This plate, at the tip of a positioner's arm, carries a turntable's bearing and drive.

Datum: table axis, upper face; +y towards the arm's root.

- Load: 25.4 kN and 10 kN·m of tilting.
- Bearing: inner ring of 342 mm bore, 24 M12 screws on a 368 mm circle.
- Pinion: centre at y = 300, tip radius 60.
- Reducer, from below: 130 mm spigot centred at x = −4, y = 300, flange 230 mm, four M12 on 198 mm.
- Two current brushes, 50 mm holes at x = ±120, each with two M6 at ±35 in y; an M18 × 1 switch, screwed into the plate, at y = −155.
- 8 mm grease ways, radius and angle from +x: 184 at 240°, 246 at 135°.
- A sheet hood must cover gear and pinion.
- The arm's box below is 500 mm wide and ends at y = −235.
- The table's floor turns 6 mm above, with a 756 mm hole round the hood.

Needed: 20 a year.

The pinion's teeth reach 360 mm from the axis, so the plate is round with a 370 mm radius to carry a hood outside them. Towards the arm it runs on as a 500 mm wide tail to y = 420. That matches the box and backs the whole reducer flange, which ends at 415.

S355 plate 38.1 mm thick gives the ring screws deep threads. The most loaded sees 4 × 10 / (24 × 0.368) = 4.5 kN. It also takes the reducer's M12 threads blind, 24 mm deep from below.

The outline is plasma-cut. The seats, bores and threads follow after welding and stress relief, since heat would distort them. The reducer's flange has a round seat of 234 mm, 1 mm deep and parallel to the bearing's. On plate left as rolled and welded, 0.5 mm of error across the flange's 230 mm would tilt the pinion by 2 mm per metre, which loads its teeth at one end. The cutter reaches this seat through the 280 mm wide hatch in the box's floor. The reducer sits 1 mm higher for it, and its 44 mm wide pinion still covers the ring's 40 mm wide teeth. The bearing's seat is 4 mm deep round a land of 341.9 mm that centres the ring. For these cuts the arm is clamped by its box. The four 6.6 mm holes can hold down only a plate that is cut alone, as the box under them is hollow.

A 70 mm centre hole leaves room for a rotary feedthrough. Six M6 threads on a 680 mm circle take the hood.

The model, in FreeCAD:

```python
"""Seat plate. The origin is on the table axis in the underside; the upper face is at z = 38.1."""

import FreeCAD as App
import Part
from FreeCAD import Vector
from math import cos, radians, sin, sqrt

T38 = 38.1
PLATE_BREAK = 0.5
PITCH = {3: 0.5, 4: 0.7, 5: 0.8, 6: 1, 8: 1.25, 10: 1.5, 12: 1.75, 16: 2, 20: 2.5, 24: 3}
CLEAR = {3: 3.4, 4: 4.5, 5: 5.5, 6: 6.6, 8: 9, 10: 11, 12: 13.5, 16: 17.5, 20: 22}


def circle_of(count, diameter, start=0):
    return [(diameter / 2 * cos(radians(start + 360 * k / count)), diameter / 2 * sin(radians(start + 360 * k / count))) for k in range(count)]


def mirrored(*points):
    return [(side * x, y) for x, y in points for side in ((-1, 1) if x else (1,))]


def corners(x, y):
    return mirrored((x, -y), (x, y))


def around(centre, points):
    return [(centre[0] + x, centre[1] + y) for x, y in points]


MODULE = 6
PINION_TEETH = 18
RECESS = 4
TABLE = dict(teeth=82, race=414, bore=342, inner=circle_of(24, 368, 7.5),
             grease=circle_of(1, 368, 240), tooth_grease=circle_of(1, 492, 135), pinion_way=90, motor_way=90, contacts=0)
REDUCER_SPIGOT = 130
REDUCER_SEAT = (234, 1)  # diameter and depth; the flange is 230
REDUCER_CIRCLE = 198
ECCENTRIC = 4
SLOT_WAYS = (45, 135, 225, 315)
REDUCER_TAP = 24
BRUSH_AT = mirrored((120, 0))
HOLDER_HOLE = 50
HOLDER_SCREWS = [(0, -35), (0, 35)]
SWITCH_AT, SWITCH_D = (0, -155), 18
HOLD_DOWN = corners(100, 100)  # for screwing the plate down if it is cut alone, off the arm
BEAM_HALF = 250
SEAT_R = 370
SEAT_TAIL = 420
HOOD_HOLES = circle_of(6, 680)
UP = Vector(0, 0, 1)
DOWN = Vector(0, 0, -1)


def drill(part, points, d, z=0, depth=None, way=DOWN):
    """Plain holes, right through if no depth is given; those at a screw's own diameter are tapped."""
    if depth is None:
        return part.cut([Part.makeCylinder(d / 2, 3 * T38, Vector(x, y, -T38)) for x, y in points])
    return part.cut([Part.makeCylinder(d / 2, depth, Vector(x, y, z), way) for x, y in points])


def tap_blind(part, points, d, z, depth, way=DOWN):
    part = drill(part, points, d, z, depth, way)
    return drill(part, points, round(d - PITCH[d], 1), z, depth + 3 * PITCH[d], way)


def seat_bore(part, points, d, z=0):
    """A bore with a lead-in, upwards from z."""
    part = part.cut([Part.makeCylinder(d / 2, 2 * T38, Vector(x, y, z)) for x, y in points])
    mouth = d + 2
    return part.cut([Part.makeCone(mouth / 2, 0, mouth / 2, Vector(x, y, z)) for x, y in points])


def break_edges(part, size):
    """A chamfer round the outline of the lower and the upper face."""
    return part.makeChamfer(size, [e for e in part.Edges if abs(e.CenterOfMass.z - T38 / 2) > 1])


def ring_seat(part, inside, outside, z):
    """The seat that centres a ring."""
    base = Vector(0, 0, z - RECESS)
    seat = Part.makeCylinder(outside / 2, 2 * RECESS, base).cut(Part.makeCylinder(inside / 2, 2 * RECESS, base))
    return part.cut(seat)


def pinion_at(joint):
    return circle_of(1, MODULE * (joint["teeth"] + PINION_TEETH), joint["pinion_way"])[0]


def spigot_at(joint):
    """The middle of the reducer's spigot."""
    return around(pinion_at(joint), circle_of(1, 2 * ECCENTRIC, joint["motor_way"] + 90))[0]


def reducer_holes(joint):
    return [p for way in SLOT_WAYS for p in around(spigot_at(joint), circle_of(1, REDUCER_CIRCLE, joint["motor_way"] + way))]


def contact(joint, points):
    """Points of the brush and switch pattern, as it is turned on that joint."""
    a = radians(joint["contacts"])
    return [(x * cos(a) - y * sin(a), x * sin(a) + y * cos(a)) for x, y in points]


def fixed_side(part, joint):
    """Seats and holes in the plate that carries a joint's inner ring, reducer, brushes and switch."""
    part = ring_seat(part, joint["bore"] - 0.1, joint["race"], T38)
    part = drill(part, joint["inner"], 12)
    spigot, (seat_d, seat_depth) = spigot_at(joint), REDUCER_SEAT
    part = drill(part, [spigot], seat_d, 0, seat_depth, UP)  # parallel to the ring's seat, so that the pinion stands true to the ring
    part = tap_blind(part, reducer_holes(joint), 12, seat_depth, REDUCER_TAP, UP)
    part = seat_bore(part, [spigot], REDUCER_SPIGOT, seat_depth)  # the spigot's bore, with its lead-in at the seat
    part = seat_bore(part, contact(joint, BRUSH_AT), HOLDER_HOLE)
    part = drill(part, HOLD_DOWN, CLEAR[6])
    part = drill(part, contact(joint, [SWITCH_AT]), SWITCH_D)
    part = drill(part, joint["grease"] + joint["tooth_grease"], 8)  # to the inner ring's grease port, and to the teeth
    return tap_blind(part, [p for at in BRUSH_AT for p in contact(joint, around(at, HOLDER_SCREWS))], 6, 0, 16, UP)


def make_seat_plate():
    y = sqrt(SEAT_R ** 2 - BEAM_HALF ** 2)
    right, left = Vector(BEAM_HALF, y, 0), Vector(-BEAM_HALF, y, 0)
    tail_right, tail_left = Vector(BEAM_HALF, SEAT_TAIL, 0), Vector(-BEAM_HALF, SEAT_TAIL, 0)
    outline = Part.Wire([
        Part.Arc(left, Vector(0, -SEAT_R, 0), right).toShape(),
        Part.LineSegment(right, tail_right).toShape(),
        Part.LineSegment(tail_right, tail_left).toShape(),
        Part.LineSegment(tail_left, left).toShape(),
    ])
    part = Part.Face(outline).extrude(Vector(0, 0, T38))
    part = break_edges(part, PLATE_BREAK)
    part = fixed_side(part, TABLE)
    part = drill(part, [(0, 0)], 70)  # for a rotary feedthrough
    part = tap_blind(part, HOOD_HOLES, 6, T38, 12)
    return part.removeSplitter()


result = make_seat_plate()
Part.show(result)
```
